This is the core of a dredging auger, to which 190 mm flights and two paddles are welded. Measured from its middle, a ground stub of 36 mm enters each end as far as 270 mm, with a collar at 366 mm that the core must not touch, since it floats by 2 mm. Bolts with an 11 mm shank, 49 mm long, cross the core and stubs: at 295 and 330 mm on the driven end, a quarter turn apart, and at 330 mm on the other. The bearings are 813 mm apart. The drive gives up to 450 N m, and a stone jammed at a flight's edge then pushes 4.7 kN sideways. Forty a year, running in gritty water.

Torque and a sideways push on a long core ask for a thick tube, and S355 also welds well. I saw it to 728 mm, which leaves 2 mm to each collar.

It is 50 mm outside, so the bolts' 49 mm shanks fill both walls, and 35 mm inside. With 4.7 kN at the middle of 813 mm the bending stress is 102 MPa; 450 N m adds 24 MPa of shear. At the driven end two bolts press on four wall holes with about 5.2 kN each, or 68 MPa on a wall of 7 mm.

Each end is bored to 36 H7 for 98 mm, 4 mm deeper than the stub goes, with a chamfer to lead it in. Welding the flights bends and shrinks the tube, so these seats are bored in line afterwards; a reamer would follow the bend. The 11 mm cross holes come last. Those at the driven end are reamed with the stub in place, so that tube and stub fit the same bolts.

The model, in FreeCAD:

```python
"""Auger tube."""

import FreeCAD as App
import Part
from FreeCAD import Vector

TUBE_D, TUBE_BORE, TUBE_L = 50, 35, 728
STUB_SEAT = 36
STUB_IN = 270
FIT_SHANK = (11, 49)
FIT_BOLTS = [(330, 180), (295, 90), (-330, 180)]  # along the auger from its middle, and the head's angle: two drive it, and one turns the idle stub

SEAT_DEPTH = TUBE_L / 2 - STUB_IN + 4


def turned(*profile):
    """A half section of (radius, z) corners, revolved about Z."""
    points = [Vector(r, 0, z) for r, z in profile]
    face = Part.Face(Part.makePolygon(points + points[:1]))
    return face.revolve(Vector(0, 0, 0), Vector(0, 0, 1), 360)


def make_auger_tube():
    """Its ends are bored for the stubs, and its cross holes reamed, once the flights are welded on."""
    end = TUBE_L / 2
    seat_end = end - SEAT_DEPTH
    tube = turned(
        (TUBE_D / 2, -end),
        (TUBE_D / 2, end),
        (STUB_SEAT / 2 + 1, end),
        (STUB_SEAT / 2, end - 1),
        (STUB_SEAT / 2, seat_end),
        (TUBE_BORE / 2, seat_end),
        (TUBE_BORE / 2, -seat_end),
        (STUB_SEAT / 2, -seat_end),
        (STUB_SEAT / 2, 1 - end),
        (STUB_SEAT / 2 + 1, -end),
    )
    for along, angle in FIT_BOLTS:
        hole = Part.makeCylinder(FIT_SHANK[0] / 2, 2 * TUBE_D, Vector(TUBE_D, 0, along), Vector(-1, 0, 0))
        hole.rotate(Vector(0, 0, 0), Vector(0, 0, 1), angle)
        tube = tube.cut(hole)
    return tube


result = make_auger_tube()
Part.show(result)
```
